A bracket holds the video camera in a drone's nose and lets the user set its view from level to 30 degrees up with a small driver. The camera's case is 19 mm square, weighs 7.5 g and reaches 9 mm behind its pivot, with two M2 threads in each side: one on the pivot and one 6 mm below it, both 4 mm deep. The pivot lies 19 mm above a floor plate, which takes two M3 screws from below, 5 mm either side of the middle and directly under the pivot. Two 7 mm posts stand on each side, one 12.5 mm ahead of the pivot and one 6 mm behind it; the front pair leaves 39 mm between them, the rear pair 58 mm. Landings reach 18 g; 300 brackets are made a year.

Clamping friction can hold so light a camera: 18 g puts only 1.3 N on it. The bracket is a U with 2.5 mm cheeks that the screws squeeze against the case. Each cheek has a round hole for the pivot and an arc slot of 6 mm radius for the lower screw. The slot's ends stop the camera at level and at 30 degrees.

An M2 x 6 screw with a 0.3 mm washer then reaches 3.2 mm into the 4 mm thread. The floor is 4.5 mm thick, enough for two 4 mm brass inserts, and the tilted case still clears it by 1.8 mm. Outside the U is 24 mm wide, and 28.6 mm over washers and screw heads, so it fits between the posts. The driver comes in from the side, through the 11.5 mm gap between front and rear post. The pivot's axis passes the rear post by 2.5 mm, so the driver's shank may be up to 4 mm thick.

Printed PA12 gives cheeks that flex a little without cracking, and slots and floor come in one piece without a tool.

CAD program (CadQuery, mm):

```python
"""Camera cradle. The nose points to -y; y = 0 is the drone's middle, 128.5 behind the pivot, and z = 0 the top of the floor plate."""

import math

import cadquery as cq

POST_H = 38
M2_CLEAR = 2.4
INSERT_D = 4
CAMERA_W = 19
PIVOT_Y, PIVOT_AT, CLAMP_R = -128.5, 19, 6  # the clamp screws lie under the pivot, where a driver passes between the posts
TILT_MOST = 30
CHEEK_T, CHEEK_R, CRADLE_T, CRADLE_Y0, CRADLE_Y1, CRADLE_SCREW_X = 2.5, 4.5, 4.5, -135, -122, 5
SIDES = (1, -1)
CRADLE_SCREWS = [(s * CRADLE_SCREW_X, PIVOT_Y) for s in SIDES]

width = CAMERA_W + 2 * CHEEK_T
play = 2  # degrees that the screw's clearance adds at each end of the slot
start, end = 270 + play - TILT_MOST, 270 - play
middle = (start + end) / 2
inner, outer = CLAMP_R - M2_CLEAR / 2, CLAMP_R + M2_CLEAR / 2


def around_pivot(radius, angle, along=0):
    """The point at this radius and angle about the pivot, moved along the tangent."""
    a = math.radians(angle)
    return (
        PIVOT_Y + radius * math.cos(a) - along * math.sin(a),
        PIVOT_AT + radius * math.sin(a) + along * math.cos(a),
    )


cradle = (
    cq.Workplane("YZ")
    .moveTo(CRADLE_Y0, 0)
    .rect(CRADLE_Y1 - CRADLE_Y0, PIVOT_AT + CHEEK_R, centered=False)
    .extrude(width / 2, both=True)
    .edges("|X")
    .edges(">Z")
    .fillet(CHEEK_R)
)

pivot_hole = (
    cq.Workplane("YZ")
    .moveTo(PIVOT_Y, PIVOT_AT)
    .circle(M2_CLEAR / 2)
    .extrude(width, both=True)
)
clamp_slot = (
    cq.Workplane("YZ")
    .moveTo(*around_pivot(outer, start))
    .threePointArc(around_pivot(outer, middle), around_pivot(outer, end))
    .threePointArc(around_pivot(CLAMP_R, end, M2_CLEAR / 2), around_pivot(inner, end))
    .threePointArc(around_pivot(inner, middle), around_pivot(inner, start))
    .threePointArc(around_pivot(CLAMP_R, start, -M2_CLEAR / 2), around_pivot(outer, start))
    .close()
    .extrude(width, both=True)
)
camera_space = (
    cq.Workplane("XY", origin=(0, PIVOT_Y, CRADLE_T))
    .box(CAMERA_W, 2 * width, POST_H, centered=(True, True, False))
)
screw_holes = (
    cq.Workplane("XY")
    .pushPoints(CRADLE_SCREWS)
    .circle(INSERT_D / 2)
    .extrude(POST_H, both=True)
)

result = cradle.cut(pivot_hole).cut(clamp_slot).cut(camera_space).cut(screw_holes)
```
